Fat from a countertop grill has to be caught and carried to the sink. Datum: the grill's drip edge, seen from above, and the counter.

- Fat drips along a line 280 mm long, from the datum to 6 mm in front of it. The edge is 32 mm above the counter.
- The grill's front legs stand 20 mm behind the datum.
- Behind the datum the grill's underside slopes down to the rear. At the front legs it is 27 mm above the counter.
- Hold at least 200 ml.
- The user draws it out forward with one hand while the grill stays put. It has no fixing to the grill.
- Drops of hot fat; washing-up water.
- The grill is 300 mm wide, and the tray should not stand out at the sides.
- 300,000 a year.

Polypropylene resists fat and washing-up, and injection moulding suits the volume. It melts near 160 °C, so slow drops onto a cool tray are acceptable, but a sudden flood of hot fat has to be tested.

The tray is 295 × 47 mm and 24 mm high, which leaves 8 mm under the drip edge. In place, its rear is 19 mm behind that edge, just clear of the legs and 3 mm below the grill's underside. With a 1.8 mm wall and 5° of draft the inside averages 102 cm² over 22 mm of depth: 226 ml to the brim.

For the hand, the front wall steps back by 12 mm over a width of 136 mm, while the rim runs straight on above the recess. Fingers hook behind that rim. The foot has a 6 mm radius, which is easy to wipe.

The model, in CadQuery:

```python
"""Drip tray.

The origin is on the counter, under the middle of the tray, and y runs to the rear.
The grill's drip edge is at y = 4.5.
"""

import cadquery as cq

tray_size = (295, 47)
tray_h = 24
tray_corner = 20
tray_draft = 5
tray_foot_r = 6
tray_wall = 1.8
grip_w, grip_back, grip_depth, grip_lip = 136, 104, 12, 4


def tray_body(inset):
    """The tray from its rim down, with the finger recess in its front wall."""
    front = -tray_size[1] / 2
    recess = [
        (-grip_w / 2, front),
        (grip_w / 2, front),
        (grip_back / 2, front + grip_depth),
        (-grip_back / 2, front + grip_depth),
        (-grip_w / 2, front),
    ]
    recess_corners = cq.selectors.BoxSelector(
        (-grip_w / 2 - 1, front - 1, -1),
        (grip_w / 2 + 1, front + grip_depth + 1, 1),
    )
    plan = (
        cq.Sketch()
        .rect(*tray_size)
        .vertices()
        .fillet(tray_corner)
        .reset()
        .polygon(recess, mode="s")
        .vertices(recess_corners)
        .fillet(10)
        .reset()
    )
    outline = plan.wires().val().moved(cq.Location(cq.Vector(0, 0, tray_h)))
    body = cq.Workplane("XY", origin=(0, 0, tray_h)).add(outline).toPending()
    if inset:
        body = body.offset2D(-inset)
    return (
        body.extrude(inset - tray_h, taper=tray_draft)
        .faces("<Z")
        .edges()
        .fillet(tray_foot_r - inset)
    )


rim = cq.Sketch().rect(*tray_size).vertices().fillet(tray_corner).reset()

result = (
    cq.Workplane("XY", origin=(0, 0, tray_h))
    .placeSketch(rim)
    .extrude(-grip_lip, taper=tray_draft)  # the rim runs on over the recess as a grip
    .cut(
        cq.Workplane("XY", origin=(0, 0, tray_h - tray_wall))
        .rect(grip_w, tray_size[1] - 2 * tray_wall - 0.6)
        .extrude(-grip_lip)
    )
    .union(tray_body(0))
    .cut(tray_body(tray_wall))
)
```
